- Keeps a thin ball bearing, 50 × 65 × 7 mm, from creeping out of its seat in a robot's aluminium wrist housing.
- Datum: the bearing's outer face, which lies level with the floor of a recess 86 mm across and 3 mm deep.
- Only the outer ring may be touched; it reaches in to about 55 mm. A 50 mm sleeve passes through the bearing and stands 3 mm out of it.
- A gear turns 5.5 mm above the datum and covers the whole recess.
- Load: up to 300 N outward, from friction where the sleeve slides in the inner ring.
- The space is filled with grease.
- 200 a year.

With a gear 5.5 mm above, height is what matters. A flat ring of 1.52 mm sheet with low button-head M3 screws stands about 3.2 mm high in all, which leaves more than 2 mm under the gear.

The 61 mm bore laps the outer ring by 2 mm all round and stays well clear of the inner ring and the 50 mm sleeve. The outside is 85 mm, a loose fit in the recess. That leaves room for four screws on a 76 mm circle, outside the bearing's seat. Each holds 75 N of the 300, little for an M3 thread in aluminium.

Laser cutting suits a flat ring at 200 a year, as it needs no tool. Stainless 304 needs no coating, which could flake into the grease. The ring is deburred so that it lies flat on the bearing.

CAD program (FreeCAD, mm):

```python
"""Cheek retainer."""

import math
import FreeCAD as App
import Part
from FreeCAD import Vector

RETAINER = 1.52
CLEAR = {3: 3.4, 4: 4.5, 5: 5.5, 6: 6.6, 8: 9, 10: 11, 12: 13.5, 16: 17.5, 20: 24}


def polar(r, angle):
    return r * math.cos(math.radians(angle)), r * math.sin(math.radians(angle))


def circle(d, count):
    return [polar(d / 2, 180 / count + k * 360 / count) for k in range(count)]


def ring(bore, d, z0, z1):
    outer = Part.makeCylinder(d / 2, z1 - z0, Vector(0, 0, z0))
    return outer.cut(Part.makeCylinder(bore / 2, z1 - z0, Vector(0, 0, z0)))


CHEEK_TAPS = circle(76, 4)
bore = 61
d = 85

plate = ring(bore, d, 0, RETAINER)
plate = plate.cut([Part.makeCylinder(CLEAR[3] / 2, RETAINER, Vector(x, y, 0)) for x, y in CHEEK_TAPS])

result = plate
Part.show(result)
```
